At each end of a pool cleaner a trailing wheel steers it, held by this swivelling part; that makes 120,000 a year. Measured from the swivel axis and the floor, the wheel is 40 mm across and 14 mm wide at its hub, and turns on a 4 mm pin, 20 mm long, that trails the axis by 10 mm. The tray above has a well from 32 mm behind the axis to 14 mm ahead, 44 mm wide, with its roof at z 45.5. A socket of 7.3 mm goes up from there to z 58, where a washer and screw can retain the part. A blind slot 4.3 mm wide and 5.2 mm deep, on a 13 mm radius behind the axis, limits the swivel to 25°. The part must be able to drop 1.5 mm to follow the floor. If the cleaner is set down nose first and flooded, 83 N lands on one wheel, at a tilt of up to 20°, where the tray's edge meets the floor too. Everything runs wet and sandy.

The stem enters its socket 25.5 mm above the pin. At a tilt of 20° the 83 N has a lever of 10 cos 20° + 25.5 sin 20° = 18.1 mm about that place, which makes 1500 N mm of bending. The stem is about 7.2 mm thick there, with a screw pilot inside, so the stress is 1500 / 37 = 41 MPa. Acetal yields at about 65 MPa, so it bears that, and it slides in a plain wet socket without grease.

The stem reaches z 59.5, 1.5 mm above the socket. The washer seats on its end, not on the tray, and this gives the drop. A shoulder round its root takes the upward load after 0.6 mm.

A second peg, 3.9 mm thick at its tip and 13 mm behind the stem, runs in the slot and stops the swivel both ways. At the pin, two cheeks about 3 mm thick stand 14.7 mm apart, which leaves about 0.3 mm on each side of the wheel's hub. They grip the pin, and the wheel turns on it. All but the pin's holes draws up and down.

The part in CadQuery (millimetres):

```python
"""Caster fork. About its stem, standing on the floor, with the wheel trailing toward -x."""

import math
import cadquery as cq

RIB_DRAFT = 0.6
PILOT = 2.3
PRESS = 0.02  # of a pin in its cored hole; the knurl on its end bites 0.1 deeper
CASTER_D = 40
CASTER_HUB = 14
TRAIL = 10
CASTER_PIN = 4
CASTER_ROOF = 45.5
SOCKET_Z = 58
STEM = 7
STOP_PIN = 4
STOP_R = 13
CASTER_FLOAT = 0.6
CASTER_DROP = 1.5


def post(d, start, end, x=0):
    """A round boss along z, d across at its end and wider toward its start."""
    height = end - start
    return cq.Solid.makeCone(d / 2 + lean(height), d / 2, height, cq.Vector(x, 0, start))


def pilot(mouth, bottom):
    """A cored pilot hole with a lead-in."""
    lead = math.copysign(0.5, bottom - mouth)
    return (
        cq.Workplane("XZ")
        .polyline([
            (0, mouth),
            (PILOT / 2 + 0.4, mouth),
            (PILOT / 2 + 0.04, mouth + lead),
            (PILOT / 2 + 0.04 - lean(abs(bottom - mouth)), bottom),
            (0, bottom),
        ])
        .close()
        .revolve(360, (0, 0), (0, 1))
    )


def lean(height, draft=RIB_DRAFT):
    return height * math.tan(math.radians(draft))


z, under, top = CASTER_D / 2, CASTER_D + 2, CASTER_ROOF - 1

side = (
    cq.Workplane("XZ")
    .polyline([(-TRAIL + 4.6, z - 6), (-TRAIL - 5.6, z - 6), (-19.4, top + 1), (10, top + 1)])
    .close()
    .extrude(12, both=True)
    .edges("|Y and <Z")
    .fillet(5.4)
)
slot = (
    cq.Workplane("XY", origin=(-5, 0, z - 7))
    .rect(50, CASTER_HUB + 0.8)
    .extrude(under - (z - 7), taper=RIB_DRAFT)
)
pin_hole = (
    cq.Workplane("XZ", origin=(-TRAIL, 0, z))
    .circle((CASTER_PIN - PRESS) / 2)
    .extrude(12, both=True)
)

fork = (
    cq.Workplane("XY", origin=(-6, 0, top))
    .workplane(invert=True)
    .placeSketch(cq.Sketch().rect(26, 21).vertices().fillet(2))
    .extrude(top - (z - 7), taper=RIB_DRAFT)
    .intersect(side)
    .cut(slot)
    .union(post(STEM + 4, top, CASTER_ROOF - CASTER_FLOAT))
    .union(post(STEM - 0.05, top, SOCKET_Z + CASTER_DROP))
    .union(post(STOP_PIN - 0.1, top, CASTER_ROOF + 4.2, x=-STOP_R))
    .cut(pilot(SOCKET_Z + CASTER_DROP, top - 0.5))
    .cut(pin_hole)
)

result = fork
```
